The last link of a hoist's load chain enters a slot in the hook block, and this part holds it there. If it fails, the load drops.

- Hook block: 36 mm thick, with a 12 mm cross hole and a central slot 12 mm wide.
- Link: 10 mm round wire, 14 mm wide inside; it must swing freely.
- Load: 9.8 kN rated, 17.3 kN when the hoist's overload limit acts.
- It must be removable underground with simple pliers when the chain is changed, and must not work out either way.
- Up to 5 mm may stand out on each face of the block.
- Wet coal dust, with knocks against the load.
- 40 a year.

Shear is mild: 9.8 kN over two sections of 11.95 mm is 44 MPa. Bending governs. With the link at mid-slot and support at the slot's edges, 17.3 kN × 12/4 = 52 N m, or 310 MPa. That is beyond comfort for mild steel but fair for 42CrMo4, from which the pin is turned.

The shank is 11.95, so it slides into the 12 mm hole by hand and leaves the link 2 mm to swing. A head, 18 across and 4 thick, stops it on one side. On the other a groove takes a standard 12 mm circlip, which plain circlip pliers remove. From head to groove is 36.2, just over the block's thickness. The end runs 2.2 mm past the groove to back the ring, and stands 3.5 mm out of the block. The groove lies outside the loaded length, so it doesn't weaken the pin.

CAD program (CadQuery, mm):

```python
"""Chain pin."""

import cadquery as cq

EDGE = 0.5  # lead-in chamfer of turned pieces
CHAIN_PIN = [(18, -22, -18), (11.95, -18, 18.2), (11.5, 18.2, 19.3), (11.95, 19.3, 21.5)]

pin = cq.Workplane("XY")
for diameter, low, high in CHAIN_PIN:
    pin = (
        pin.copyWorkplane(cq.Workplane("XY", origin=(0, 0, low)))
        .circle(diameter / 2)
        .extrude(high - low)
    )

# both edges of the head, then the tip; those of the circlip groove stay sharp
pin = pin.edges(cq.selectors.RadiusNthSelector(-1)).chamfer(EDGE)
pin = pin.faces(">Z").edges().chamfer(EDGE)

result = pin
```
